Needed: 200,000 covers a year for a palm-sized quadcopter. The cover closes the body and presses the circuit board down. Heights are from the joint with the lower half, positions from the centre, +y to the rear.

- Joint outline: each side x = 12.2 + y²/29.4.
- Lip on the lower half, 0.42 mm wide and 0.5 mm high, its outer face 0.53 mm inside that outline. It runs along arms and sides, where x is beyond ±9.2, out to 22 mm from the centre, with a gap of 7.4 mm at the switch.
- Four 6 mm motors at (±19.3, ±19.3), tops at +4.0, which need cooling; spinning 3.6 mm hubs start at +4.8.
- Board top at −1.0. Thread-forming 1.2 mm screws come up through it, 15 mm out on the diagonals, to +2.6.
- Catches on the lower half, 2.7 mm wide, reach 4.6 mm from each motor's axis, square to the diagonal, at −4.1.
- Aerial up to +5.6 at the centre.
- Foam, 4 mm square, needs a seat at (0, 4.8), height +3.0.
- Clear: charging socket, 7.5 × 2.45 mm on the board, mouth at y = 13.1; switch at x = −12; lamps at (±7.2, ±12.7); 7.6 mm nose barrel, axis at −1.6.
- Walls 0.9 mm or more, except over the last 1 mm of an edge.

The aerial sets the height: the dome's inside peaks at +5.65, and with a 0.95 mm wall its crown is at +6.6. A flat-topped hump at the back makes room for the charging socket. I mould the cover in ABS, parted at the joint.

A cup closes over each motor and stops 0.2 mm above the can. Its 4.0 mm hole leaves at least 0.2 mm round the hub, and three slots in its top edge let heat out. Two stirrups hang from each cup and snap under the lower half's catches, so the cover also holds at the motors, well outside the screws.

Four 2.9 mm bosses reach down to the board and press on it. Their 0.95 mm pilots are 4.1 mm deep, 0.5 mm deeper than the screws go. They end at +3.1, where the dome's outside is at about +3.6, so the dome alone would leave only 0.5 mm of wall over them, not 0.9 mm. A flat 3 mm pad therefore stands on its outside over each pilot, with its top at +4.05, which makes the wall there 0.95 mm.

A ring of 4.2 mm hangs from the roof to seat the foam. The openings for nose, socket, switch and lamps are arches that start at the joint, so they need no side core.

CAD program (FreeCAD, mm):

```python
"""Upper shell."""

import math
import FreeCAD as App
import Part
from FreeCAD import Vector

PITCH = 38.6                    # between neighbouring rotors
ARM = PITCH / math.sqrt(2)      # from the centre to a rotor
SEAM = 13.0                     # where shell and frame meet, above the feet
WALL = 0.95
DRAFT = 1.0
PLAY = 0.1
SLACK = 0.15                    # the gap round the nose barrel
WAIST = 12.2                    # half the body's width; each side is the parabola x = WAIST + y * y / BOW
BOW, INNER_BOW = 29.4, 31.0
CROWN, INNER_FULL = 6.6, 1.85   # the dome above the seam; its inside is a little less full, so that the shoulders keep their wall
BAND = 1.8
LIP_W, LIP_H, LIP_REACH, LIP_GAP = 0.42, 0.5, 22.0, 18.4
HUMP_W, HUMP_FLAT, HUMP_H, HUMP_BACK, HUMP_EASE, HUMP_BLEND = 10.2, 7.5, 5.7, 13.1, 1.0, 0.7
HUMP_ROOF = 1.1
NOSE_D = 7.6
NOSE_Z = SEAM - 1.6
MOTOR_L = 12.0
MOTOR_Z = SEAM - 8
MOTOR_TOP = MOTOR_Z + MOTOR_L
POD_D, BORE_D, CAP_HOLE = 8.2, 6.3, 4.0
CAP_TOP = MOTOR_TOP + 2 * PLAY + WALL
SKIRT_R, SKIRT_H = 5.0, 3.9     # the cap flares into the arm, from lug to lug
VENT_W, VENT_R, VENT_H = 2.7, 2.95, 1.5
LUG_W, LUG_R, LUG_WINDOW = 6.2, 5.75, 3.0
LUG_Z, LUG_BAR, LUG_SIDE = SEAM - 5.8, 1.2, 3.6  # the lug is a stirrup that snaps under the pod's catch
SCREW_AT = 15.0                 # along each arm
BOSS_D = 2.9
PILOT_D = 0.95
PILOT_DEPTH = 4.1
PAD_D = 3.0                     # on the dome's outside, where the pilots would leave too thin a wall
SCREW_HOLE = 1.4
BOARD_T = 0.8
BOARD_SIDE = 11.05
BOARD_Z = SEAM - BAND           # the board's underside
BOARD_TOP = BOARD_Z + BOARD_T
LAMP_X, LAMP_TURN = 7.2, 25     # on the board's front and rear edges, looking out square to them
LAMP_Y = BOARD_SIDE + LAMP_X ** 2 / INNER_BOW
WINDOW_W = 3.0
WINDOW_UP = 0.8
SWITCH_H = 1.4
KNOB_W = 1.3
THROW = 1.5
NAIL_ROOM = 1.8                 # beside the knob, at each end of its throw
NOTCH_W = KNOB_W + THROW + 2 * NAIL_ROOM
USB_SIZE = (7.5, 5.0, 2.45)
USB_ROOM = 0.2
BARO_AT = (0, 4.8)
FOAM_T = 4.0
FOAM_SEAT_D = 4.2
LEAN = math.tan(math.radians(DRAFT))
ORIGIN, UP = Vector(0, 0, 0), Vector(0, 0, 1)


def on_arms(shape, radius=ARM):
    """Copies of a shape on the four arms, each with its x pointing outward."""
    moved = shape.translated(Vector(radius, 0, 0))
    return [moved.rotated(ORIGIN, UP, 45 + 90 * k) for k in range(4)]


def at_lamp(shape, sx, sy):
    """A copy of a shape at a lamp's place on the board's edge, with y pointing outward."""
    turned_shape = shape.rotated(ORIGIN, UP, 90 - 90 * sy + sx * sy * LAMP_TURN)
    return turned_shape.translated(Vector(sx * LAMP_X, sy * LAMP_Y, 0))


def at_lamps(shape):
    return [at_lamp(shape, sx, sy) for sx in (-1, 1) for sy in (-1, 1)]


def side_points(waist, bow):
    """One hollow side of the body, from the round end of one arm, inside its pod, to that of the next."""
    half = [(waist + y * y / bow, y) for y in (0, 3, 6, 9, 11.5, 14, 16)]
    centre, radius = sum(half[-1]) / 2, (half[-1][0] - half[-1][1]) / math.sqrt(2)
    half += [(centre + radius, centre), (centre + radius / math.sqrt(2),) * 2]
    return [Vector(x, -y, 0) for x, y in half[:0:-1]] + [Vector(x, y, 0) for x, y in half]


def run_along(points):
    """The distance travelled at each point."""
    run = [0.0]
    for p, q in zip(points, points[1:]):
        run.append(run[-1] + (q - p).Length)
    return run


def spline(points, run, first, last):
    """A cubic spline that passes the points at the parameters in run, with exact end derivatives."""
    steps = [b - a for a, b in zip(run, run[1:])]
    n = len(steps)
    # Derivatives at the points, for continuous curvature
    slopes, carry = [first], [0.0]
    for i in range(1, n):
        before, after = steps[i - 1], steps[i]
        pull = (points[i] - points[i - 1]) * (3 * after / before) + (points[i + 1] - points[i]) * (3 * before / after)
        pivot = 2 * (before + after) - after * carry[-1]
        slopes.append((pull - slopes[-1] * after) * (1 / pivot))
        carry.append(before / pivot)
    slopes.append(last)
    for i in range(n - 1, 0, -1):
        slopes[i] = slopes[i] - slopes[i + 1] * carry[i]
    # Poles
    poles = [points[0], points[0] + first * (steps[0] / 3)]
    for i in range(1, n):
        a = points[i] + slopes[i] * (steps[i] / 3)
        b = points[i + 1] - slopes[i + 1] * (steps[i] / 3)
        poles.append(a - (b - a) * (steps[i - 1] / steps[i]))
    poles += [points[-1] - last * (steps[-1] / 3), points[-1]]
    curve = Part.BSplineCurve()
    curve.buildFromPolesMultsKnots(poles, [4] + [1] * (n - 1) + [4], run, False, 3)
    return curve.toShape()


def four_sides(points, spacing):
    """A closed ring of four like splines that meet smoothly on the arms' ridges."""
    run = run_along(spacing)
    speed = (points[1] - points[0]).Length / run[1] / math.sqrt(2)
    side = spline(points, run, Vector(speed, speed, 0), Vector(-speed, speed, 0))
    return Part.Wire([side.rotated(ORIGIN, UP, 90 * k) for k in range(4)])


def bow_at(inset):
    return BOW + (INNER_BOW - BOW) * inset / WALL


def plan(inset):
    """The body's outline at the seam, drawn in by inset."""
    rim = side_points(WAIST - inset, bow_at(inset))
    return Part.Face(four_sides(rim, rim))


def cushion(waist, bow, height, full=2):
    """A four-armed dome on z = 0, lofted through rings that shrink from its outline to a circle. full: 2 is elliptic, more is squarer."""
    def swell(p):
        return (1 - abs(p.x / (waist + p.y ** 2 / bow)) ** full) * (1 - abs(p.y / (waist + p.x ** 2 / bow)) ** full)

    rim, rings = side_points(waist, bow), []
    run = run_along(rim)
    turns = [math.radians(90 * s / run[-1] - 45) for s in run]
    circle = [Vector(waist * math.cos(t), waist * math.sin(t), 0) for t in turns]
    for angle in range(0, 89, 8):
        size = math.cos(math.radians(angle))
        ring = [(p + (q - p) * (1 - size) ** 2) * size for p, q in zip(rim, circle)]
        heights = [height * math.sqrt(abs(swell(r) - swell(p) * size ** 16)) if angle < 88 else height for p, r in zip(rim, ring)]
        rings.append(four_sides([r * (1 - z * LEAN / 2) + Vector(0, 0, z) for r, z in zip(ring, heights)], rim))
    return Part.makeLoft(rings, True, False, False, 8)


def turned(profile):
    """A solid of revolution about z from (radius, height) corners."""
    corners = [Vector(r, 0, z) for r, z in profile]
    return Part.Face(Part.makePolygon(corners + corners[:1])).revolve(ORIGIN, UP, 360)


def block(width, length, z0, z1, at=(0, 0), draft=DRAFT):
    """A drafted block that is widest at z0."""
    inset = abs(z1 - z0) * math.tan(math.radians(draft))
    low, high = (width / 2, length / 2), (width / 2 - inset, length / 2 - inset)
    if z1 < z0:
        z0, z1, low, high = z1, z0, high, low
    # A wedge narrows along y, so it is stood up
    wedge = Part.makeWedge(-low[0], z0, -low[1], -high[1], -high[0], low[0], z1, low[1], high[1], high[0])
    return wedge.rotated(ORIGIN, Vector(1, 0, 0), 90).translated(Vector(at[0], at[1], 0))


def lip_plan(inset, margin):
    """Where the seam's lip runs: along the arms and sides, but not at nose, tail, lamps, switch and pods."""
    reach = Part.Face(Part.Wire([Part.makeCircle(LIP_REACH + margin)]))
    gap = LIP_GAP - 2 * margin
    notch = NOTCH_W + 1 - 2 * margin
    ends = Part.makePlane(gap, 4 * WAIST, Vector(-gap / 2, -2 * WAIST, 0))
    switch = Part.makePlane(2 * WAIST, notch, Vector(-2 * WAIST, -notch / 2, 0))
    return plan(inset).common(reach).cut(ends).cut(switch)


def hump(inset, roof):
    """The flat-topped box on the shell's back, or with an inset and a roof the room in it."""
    height = HUMP_H - roof
    top = SEAM + height
    lean = math.radians(DRAFT / 2)
    part = block(HUMP_W - 2 * inset, HUMP_BACK - inset - 2, SEAM, top, (0, (HUMP_BACK - inset + 2) / 2), draft=DRAFT / 2)
    ease = 1 - 0.4 * inset
    side = HUMP_W / 2 - inset - height * math.tan(lean)
    a = Vector(side - (HUMP_W - HUMP_FLAT) / 2 * ease, 0, top)
    b = Vector(side + HUMP_EASE * ease * math.sin(lean), 0, top - HUMP_EASE * ease * math.cos(lean))
    a, b = a * 2 - b, b * 2 - a  # the bevel's line, run out past both faces
    corner = Part.Face(Part.makePolygon([a, b, Vector(b.x, 0, a.z), a])).extrude(Vector(0, 2 * HUMP_BACK, 0))
    part = part.cut(corner).cut(corner.mirror(ORIGIN, Vector(1, 0, 0)))
    if not inset:
        back = [e for e in part.Edges if e.BoundBox.YMin > HUMP_BACK - 0.1 and e.CenterOfMass.z > SEAM + 1]
        part = part.makeFillet(0.4, back)
    return part


def lug_room():
    """What the two lugs leave free below the seam, for the frame's pod and arm."""
    inner = POD_D / 2 + 0.15
    pod = turned([(0, SEAM), (inner, SEAM), (inner + 0.07, LUG_Z + 0.4), (inner + 0.4, LUG_Z), (inner + 0.4, LUG_Z - 1), (0, LUG_Z - 1)])
    return pod.fuse(block(3 * POD_D, 2 * LUG_SIDE + 0.2, LUG_Z - 1, SEAM)).removeSplitter()


def cap_skirt():
    """The flare of a cap into its arm."""
    flare = turned([(0, SEAM), (SKIRT_R, SEAM), (SKIRT_R - 0.03, SEAM + 0.9), (POD_D / 2 - 0.2, SEAM + SKIRT_H), (0, SEAM + SKIRT_H)])
    return flare.common(Part.makeBox(10, 20, 10, Vector(-LUG_W / 2 + 0.5 - 10, -10, SEAM - 2)))


def motor_cap():
    """The cup over a motor, with a stirrup on each side."""
    leg = [Vector(r, 0, z) for r, z in [(0, SEAM + 3), (0, LUG_Z), (LUG_R, LUG_Z), (LUG_R - 0.05, LUG_Z + LUG_BAR), (LUG_R - 0.55, SEAM + 0.8)]]
    end = Vector(POD_D / 2 - 0.5, 0, SEAM + 3)
    # The shoulder is an arc that leaves the leg smoothly
    chord, tangent = end - leg[-1], leg[-1] - leg[-2]
    halfway = tangent * (1 / tangent.Length) + chord * (1 / chord.Length)
    middle = leg[-1] + halfway * (chord.Length / halfway.Length ** 2)
    shoulder = Part.Arc(leg[-1], middle, end).toShape()
    outline = Part.Wire(Part.makePolygon(leg).Edges + [shoulder, Part.makeLine(end, leg[0])])
    part = Part.Face(outline).revolve(ORIGIN, UP, 360)
    part = part.common(block(LUG_W, 3 * LUG_R, LUG_Z, CAP_TOP))
    part = part.cut(block(LUG_WINDOW + 0.3, 3 * LUG_R, CAP_TOP, LUG_Z + LUG_BAR))
    part = part.cut(lug_room())
    height = CAP_TOP - SEAM
    cup = Part.makeCone(POD_D / 2, POD_D / 2 - height * LEAN, height, Vector(0, 0, SEAM))
    cup = cup.makeFillet(0.7, [e for e in cup.Edges if e.CenterOfMass.z > CAP_TOP - 0.1])
    return part.fuse(cup).removeSplitter().fuse(cap_skirt()).removeSplitter()


def cap_bore():
    return turned([(0, SEAM), (BORE_D / 2 + 0.15, SEAM), (BORE_D / 2, SEAM + 0.3), (BORE_D / 2 - 0.05, CAP_TOP - WALL), (0, CAP_TOP - WALL)])


def cap_openings():
    """The hole for the hub and three cooling slots in the cap's top edge."""
    base = Vector(0, 0, CAP_TOP - VENT_H)
    slot = Part.makeBox(2, VENT_W, 2 * VENT_H, base + Vector(VENT_R + 0.6 - 1, -VENT_W / 2, 0))
    slot = slot.cut(Part.makeCylinder(VENT_R, 2 * VENT_H, base))
    hub = Part.makeCylinder(CAP_HOLE / 2, 2 * VENT_H, base)
    return Part.makeCompound([hub] + [slot.rotated(ORIGIN, UP, angle) for angle in (90, 180, 270)])


def shell_arches():
    """The arches over the nose barrel, and over the charging socket, the switch's knob and the lamps."""
    return [
        Part.makeCylinder(NOSE_D / 2 + SLACK, 6, Vector(0, 3 - WAIST, NOSE_Z), Vector(0, -1, 0)),
        block(USB_SIZE[0] + 2 * USB_ROOM + PLAY, 4, SEAM - 1, BOARD_TOP + USB_SIZE[2] + USB_ROOM, (0, HUMP_BACK)),
        block(3, NOTCH_W, SEAM - 1, BOARD_TOP + SWITCH_H + 0.4, (-WAIST, 0)),
    ] + at_lamps(block(WINDOW_W, 3, SEAM - 1, SEAM + WINDOW_UP, (0, 0.7)))


def shell_skin():
    part = cushion(WAIST, BOW, CROWN).translated(Vector(0, 0, SEAM))
    part = part.fuse(hump(0, 0)).removeSplitter()
    # Where the hump's upright sides run down the dome
    flanks = [e for e in part.Edges
              if abs(e.CenterOfMass.x) > HUMP_W / 2 - 0.2 and e.CenterOfMass.z > SEAM + 1
              and e.BoundBox.XLength < 0.5 and e.BoundBox.YLength > 2 and e.BoundBox.ZLength > 2]
    part = part.makeFillet(HUMP_BLEND, flanks)
    return part.fuse(on_arms(motor_cap())).removeSplitter()


def make_upper_shell():
    part = shell_skin()
    # Hollow
    part = part.cut(cushion(WAIST - WALL, INNER_BOW, CROWN - WALL, INNER_FULL).translated(Vector(0, 0, SEAM)))
    part = part.cut(hump(WALL, HUMP_ROOF))
    part = part.cut(on_arms(cap_bore()))
    part = part.cut(on_arms(cap_openings()))
    for arch in shell_arches():
        part = part.cut(arch)
    # Rebate for the frame's lip
    rebate = lip_plan(WALL - LIP_W - PLAY, PLAY).translated(Vector(0, 0, SEAM))
    part = part.cut(rebate.extrude(Vector(0, 0, LIP_H + PLAY)))
    # Screw bosses, which reach below the seam and press the board down
    base = Vector(0, 0, BOARD_TOP)
    height = PILOT_DEPTH + 0.05
    boss = Part.makeCone(BOSS_D / 2, BOSS_D / 2 + height * LEAN, height, base)
    part = part.fuse(on_arms(boss, SCREW_AT)).removeSplitter()
    pad = Part.makeCone(PAD_D / 2, PAD_D / 2 - WALL * LEAN, WALL, Vector(0, 0, BOARD_TOP + PILOT_DEPTH))
    part = part.fuse(on_arms(pad, SCREW_AT)).removeSplitter()  # the pads, a full wall over the pilots' ends
    part = part.cut(on_arms(Part.makeCylinder(PILOT_D / 2, PILOT_DEPTH, base), SCREW_AT))
    part = part.cut(on_arms(Part.makeCone(SCREW_HOLE / 2, PILOT_D / 2, 0.2, base), SCREW_AT))
    # Ring that carries the barometer's foam
    low, high, outer = BOARD_TOP + FOAM_T, SEAM + CROWN - WALL, FOAM_SEAT_D / 2
    ring = turned([(outer - WALL, low), (outer, low), (outer + 0.05, high - 0.05), (outer - WALL - 0.05, high - 0.05)])
    return part.fuse(ring.translated(Vector(BARO_AT[0], BARO_AT[1], 0))).removeSplitter()


result = make_upper_shell()
Part.show(result)
```
